The hollow arms of a scissor lift are made of two side plates, 38 mm apart inside, and need a rim that closes the gap all round.
- The plates' outline, from the arm's centre: long edges 100 mm above and below; noses of 45 mm radius about pivots at (818, 55) and (-818, -55). From each nose a taper at 25° meets the opposite long edge at x = 592 or -592, with a 13 mm radius.
- Pivot bosses of 70 mm diameter sit inside the noses.
- The rim is flush with the plates' edges. At mid-arm the box takes 5.2 kNm and 51 kN of pull, which together stress its edges to about 75 MPa.
- Four arms a lift, 150 lifts a year.

Half a turn brings the outline onto itself, so I split the rim into two identical strips per arm: eight a lift, 1,200 a year.

Each is a 5 mm S235 strip, 38 mm wide and about 1.79 m long. It runs along one long edge, bends at the knee, follows the taper and wraps round the nose. The brake makes the knee with an 8 mm inside radius, which gives the plates' 13 mm outside. The nose is rolled. Its inside radius of 40 mm leaves 5 mm round the boss.

The strip goes on for 40 mm past the nose. The joint with its twin then lies on a straight edge, where both ends are easy to line up, with a 1 mm gap for the weld.

At 75 MPa, mild steel is enough, and it bends more easily than a stronger grade.

CAD program (build123d, mm):

```python
"""Arm strip. Half of the rim between an arm's two plates."""

import math
from build123d import *

ARM_PINS, ARM_DEPTH, ARM_T, ARM_NOSE, ARM_TAPER = 1640, 200, 50, 45, 25
ARM_PLATE_T, ARM_STRIP_T, ARM_STRIP_R, ARM_STRIP_TAIL = 6, 5, 8, 40
PIN_V = ARM_DEPTH / 2 - ARM_NOSE
PIN_U = math.sqrt(ARM_PINS**2 / 4 - PIN_V**2)


def arm_edge(inset):
    """Half of an arm's outline, moved in by inset: a long edge from nose to knee, then the taper to the other nose."""
    r, taper = ARM_NOSE - inset, math.radians(ARM_TAPER)
    nose = Vector(-PIN_U - r * math.sin(taper), -PIN_V + r * math.cos(taper))
    top = ARM_DEPTH / 2 - inset
    return Vector(PIN_U, top), Vector(nose.X + (top - nose.Y) / math.tan(taper), top), nose, Vector(-PIN_U - r, -PIN_V), Vector(-PIN_U, -top)


start, knee, nose, tip, end = arm_edge(ARM_STRIP_T / 2)
with BuildPart() as strip:
    with BuildSketch():
        with BuildLine():
            FilletPolyline(start - Vector(ARM_STRIP_TAIL + 1, 0), knee, nose, radius=ARM_STRIP_R + ARM_STRIP_T / 2)
            ThreePointArc(nose, tip, end)
            Line(end, end + Vector(ARM_STRIP_TAIL, 0))
        trace(line_width=ARM_STRIP_T)
    extrude(amount=ARM_T / 2 - ARM_PLATE_T, both=True)

result = strip.part
```
